A car charger's connector is parked on the wall when it isn't in use. This part holds it there and keeps rain off its contacts. Origin: centre of the connector's rim; z away from the wall, y up; mm.

- The connector's nose is round with a flat on top: 62.4 across at z 0 and 63.2 at z 38, the flat 24.2 above the axis at z 0.
- The flat has a recess 10 wide and 4 deep, from z 14 to 22.
- The handle, 76 across, begins at z 38.3 and may serve as a stop.
- The wall is flat; M6 screws go into anchors.
- A hand may press down with 150 N on the grip at z 178.
- The connector draws straight out with 10 to 40 N, one-handed, without a button.
- Sun, rain, −30 to +55 °C. Water must not stay inside.
- 20,000 a year.

Sun and rain settle the material: ASA keeps its toughness outdoors without paint. It is injection moulded as one piece, catch included.

The nose sits in a cup of its own shape with 0.2 of play, tapered as the nose is, and the handle stops on the cup's rim. The cup's wall is 4 at the foot. The back plate is 94 square and 4 thick, with screws on a 68 square. With the rim 21 off the wall, 150 N gives 150 × 199 = 29,900 N·mm. Over the 81 from the plate's lower edge to the upper screws that is 370 N, or 185 N a screw.

The cup is round outside, so there is room above the nose's flat, and the catch stands there: a tongue 15 wide and 3 thick at its root, 7 wide at the tooth. The tooth sits 35 up and lifts about 2.2, so the strain is near 1.5 × 3 × 2.2 / 35² = 0.8 %. Ramps on both sides let it snap in and out; the pull is to be tested. An opening in the plate lets the mould form the tooth's underside, and a slot below drains the cup.

The part in FreeCAD (millimetres):

```python
"""Holster. Here z = 0 is the wall; the centre of the connector's rim is at z = 21."""

import FreeCAD as App
import Part
from FreeCAD import Vector
import math

DRAFT = 1.5
FINE_DRAFT = 0.6
CLEAR_M6 = 6.6
PLAY = 0.3
WELL_D = 51.8
WELL_FLAT = 18.9
SHROUD = 5.3
RECESS_Z = 18
HANDLE_Z = 38.3
DRAIN_D = 3
HOLSTER_SIZE = (94, 94, 13)
HOLSTER_WALL = 4
NOSE_GAP = 21
NOSE_PLAY = 0.2
HOLSTER_SCREWS = [(x, y) for x in (-34, 34) for y in (-34, 34)]
HOLSTER_L, VAULT_W = NOSE_GAP + HANDLE_Z, 32
CATCH_W, CATCH_ROOT, CATCH_T, CATCH_BITE = 7, 16, 3, 2.1
CATCH_Y, CATCH_Z = WELL_FLAT + SHROUD + 0.5, NOSE_GAP + RECESS_Z


def lean(height, draft=DRAFT):
    return abs(height) * math.tan(math.radians(draft))


def nose(inset, z):
    """The type 2 well's circle and flat."""
    r, y = WELL_D / 2 - inset, WELL_FLAT - inset
    x = math.sqrt(r**2 - y**2)
    arc = Part.Arc(Vector(x, y, z), Vector(0, -r, z), Vector(-x, y, z)).toShape()
    flat = Part.makeLine(Vector(-x, y, z), Vector(x, y, z))
    return Part.Wire([arc, flat])


def plate(inset, z):
    """The base's rounded rectangle."""
    width, length, r = HOLSTER_SIZE
    x, y = width / 2 - r, length / 2 - r
    corners = [(x, y, 0), (-x, y, 90), (-x, -y, 180), (x, -y, 270)]
    arcs = [Part.makeCircle(r - inset, Vector(cx, cy, z), Vector(0, 0, 1), a, a + 90) for cx, cy, a in corners]
    edges = []
    for arc, following in zip(arcs, arcs[1:] + arcs[:1]):
        edges += [arc, Part.makeLine(arc.Vertexes[-1].Point, following.Vertexes[0].Point)]
    return Part.Wire(edges)


def slab(shape, inset, z0, z1, draft=DRAFT):
    """A shape from z0 to z1, narrowing by its draft."""
    return Part.makeLoft([shape(inset, z0), shape(inset + lean(z1 - z0, draft), z1)], True, True)


def block(width, length, y, height, draft):
    """A rectangle centred on (0, y), raised from z = 0 and narrowing by its draft."""
    ends = []
    for z, inset in ((0, 0), (height, lean(height, draft))):
        dx, dy = width / 2 - inset, length / 2 - inset
        ends.append(Part.makePolygon([Vector(-dx, y - dy, z), Vector(dx, y - dy, z), Vector(dx, y + dy, z),
                                      Vector(-dx, y + dy, z), Vector(-dx, y - dy, z)]))
    return Part.makeLoft(ends, True, True)


room = SHROUD + NOSE_PLAY - lean(NOSE_GAP - HOLSTER_WALL, FINE_DRAFT)  # the cup tapers as the nose does
bore, tip = WELL_D + 2 * room, WELL_FLAT + SHROUD - CATCH_BITE
rise = HOLSTER_L - HOLSTER_WALL
more = lean(rise, FINE_DRAFT)
foot = Vector(0, 0, HOLSTER_WALL)

# sprung, with a ramp each way; the tooth has 1.5 of room behind it and to each side
side = [(CATCH_Y + PLAY, HOLSTER_WALL), (CATCH_Y + PLAY + CATCH_T, HOLSTER_WALL), (CATCH_Y + 1.8, CATCH_Z + 4), (CATCH_Y, CATCH_Z + 4),
        (tip, CATCH_Z + 0.2), (tip, CATCH_Z - 0.5), (CATCH_Y, CATCH_Z - 2.7)]
front = [(-CATCH_ROOT / 2, 0), (CATCH_ROOT / 2, 0), (CATCH_W / 2, CATCH_Z - 3), (CATCH_W / 2 - PLAY, HOLSTER_L),
         (PLAY - CATCH_W / 2, HOLSTER_L), (-CATCH_W / 2, CATCH_Z - 3)]
side_face = Part.Face(Part.makePolygon([Vector(-CATCH_ROOT, y, z) for y, z in side + side[:1]]))
front_face = Part.Face(Part.makePolygon([Vector(x, 0, z) for x, z in front + front[:1]]))
catch = side_face.extrude(Vector(2 * CATCH_ROOT, 0, 0)).common(front_face.extrude(Vector(0, bore, 0)))

# roofs the catch; the nose's flat bears on the lands beside it
vault = block(VAULT_W, bore / 2, bore / 2, HOLSTER_L, -FINE_DRAFT)
vault = vault.common(Part.makeCone(bore / 2, bore / 2 + more, rise, foot))

holster = slab(plate, 0, 0, HOLSTER_WALL)
cup_r = bore / 2 + HOLSTER_WALL
holster = holster.fuse(Part.makeCone(cup_r, cup_r - more, rise, foot)).removeSplitter()
holster = holster.makeFillet(2.5, [e for e in holster.Edges if abs(e.CenterOfMass.z - HOLSTER_WALL) < 0.1])
holster = holster.cut(slab(nose, -room, HOLSTER_WALL, HOLSTER_L, -FINE_DRAFT)).removeSplitter()
holster = holster.cut(vault).removeSplitter()
holster = holster.makeFillet(0.6, [e for e in holster.Edges if e.CenterOfMass.z > HOLSTER_L - 0.01])
holster = holster.fuse(catch).removeSplitter()

screw_r = CLEAR_M6 / 2 + 0.1
openings = [Part.makeCone(screw_r, screw_r - lean(HOLSTER_WALL, 1), HOLSTER_WALL, Vector(x, y, 0)) for x, y in HOLSTER_SCREWS]
openings.append(block(DRAIN_D + 1, 16, -bore / 2 - 3, HOLSTER_WALL, 1))  # drain, under the cup's wall
for opening in openings:
    holster = holster.cut(opening)
# opening under the catch
holster = holster.cut(Part.makeBox(CATCH_ROOT, 6, HOLSTER_WALL, Vector(-CATCH_ROOT / 2, CATCH_Y + PLAY - 6, 0)))

result = holster.removeSplitter()
Part.show(result)
```
